We need the sheet for a servo motor's stator core. The core has twelve teeth, each wound alone and then closed with its neighbours into a ring. One tooth's stack is 26.6 mm long, and a separate end sheet closes it.

Measured from the motor's axis, the rotor is 47.2 mm in diameter and needs a 0.5 mm air gap. The housing's seat is 75.0 mm and must grip the finished ring with 0.1 mm of interference. Each tooth carries 0.235 mWb at up to 250 Hz in continuous duty, and 68 turns of wire, 0.54 mm over the enamel, on a former that takes 1 mm on every side. The winder has to hold the tooth by its back. The teeth will be joined from outside, and nothing may stand proud of the seat there. Peak torque on the whole ring is 4.5 N m. Quantity: 18 million a year.

At 250 Hz eddy loss matters, so I take 0.35 mm M270-35A. Eighteen million a year means a progressive die that also stacks. Two half-sheared pegs, 1.2 mm across and 0.2 mm high, press into the pits of the next sheet, so no loose sheet is handled.

The tooth is 6 mm wide: 0.235 mWb over 6 × 26.6 mm at 97 % iron is 1.5 T, which leaves something for peak current. The yoke carries about half that flux and is 2.7 mm thick at its thinnest, under the weld hollows. The shoe is 10.5 mm wide and leaves 2 mm between teeth. From shoe to yoke there are 8 mm, so 6 mm remain for wire inside the former.

A round tongue of R0.7 on one side enters a groove on the other and locates the ring. At each seam a hollow 0.4 mm below the seat's surface takes the weld bead. A notch of R0.8 in the back gives the winder its grip.

CAD program (build123d, mm):

```python
"""Stator lamination."""

import math
from build123d import *

SLOTS = 12
SHEET = 0.35
STATOR_D, STATOR_BORE, SHRINK_FIT = 75, 48.2, 0.1
TOOTH_W, TIP_W, TIP_BACK, YOKE_IN = 6, 10.5, 25.2, 33.2
TONGUE_R, TONGUE_AT, GRIP_NOTCH_R = 0.7, 35.7, 0.8
WELD_GROOVE_R, WELD_GROOVE_DEEP = 1.2, 0.4  # at each seam, so that the bead stays under the shrink fit
LOCK_D, LOCK_H, LOCK_FIT, TOOTH_LOCKS = 1.2, 0.2, 0.01, [(27, 0), (34, 0)]  # half-sheared pegs, which the die presses into the next sheet
HALF_SLOT = 180 / SLOTS
LOW = (Align.CENTER, Align.CENTER, Align.MIN)


def slope(degrees):
    return math.tan(math.radians(degrees))


def polar(r, degrees):
    return r * math.cos(math.radians(degrees)), r * math.sin(math.radians(degrees))


def tooth_outline():
    """One twelfth of the stator, its tooth along X; a tongue at one end of the yoke, a groove at the other."""
    with BuildSketch(mode=Mode.PRIVATE) as s:
        half = [(STATOR_BORE / 2 - 2, TIP_W / 2), (TIP_BACK, TIP_W / 2), (TIP_BACK, TOOTH_W / 2), (YOKE_IN, TOOTH_W / 2), (YOKE_IN, YOKE_IN * slope(HALF_SLOT)), polar(STATOR_D, HALF_SLOT)]
        Polygon(*[(x, -y) for x, y in half], *half[::-1], align=None)
        Circle((STATOR_D + SHRINK_FIT) / 2, mode=Mode.INTERSECT)
        Circle(STATOR_BORE / 2, mode=Mode.SUBTRACT)
        with Locations(polar(TONGUE_AT, HALF_SLOT)):
            Circle(TONGUE_R)
        with Locations(polar(TONGUE_AT, -HALF_SLOT)):
            Circle(TONGUE_R + 0.01, mode=Mode.SUBTRACT)
        with Locations((STATOR_D / 2, 0)):  # the winder and the assembly jig grip and clock the tooth here
            Circle(GRIP_NOTCH_R, mode=Mode.SUBTRACT)
        with Locations(*[polar(STATOR_D / 2 + WELD_GROOVE_R - WELD_GROOVE_DEEP, side * HALF_SLOT) for side in (1, -1)]):
            Circle(WELD_GROOVE_R, mode=Mode.SUBTRACT)
    return s.sketch


outline = tooth_outline()
locks = TOOTH_LOCKS
last = False

with BuildPart() as p:
    extrude(outline, SHEET, dir=(0, 0, 1))
    with Locations(*locks):
        Cylinder(LOCK_D / 2, SHEET if last else LOCK_H, align=LOW, mode=Mode.SUBTRACT)
    if not last:
        with Locations(*[(x, y, SHEET) for x, y in locks]):
            Cylinder((LOCK_D + LOCK_FIT) / 2, LOCK_H, align=LOW)

result = p.part
```
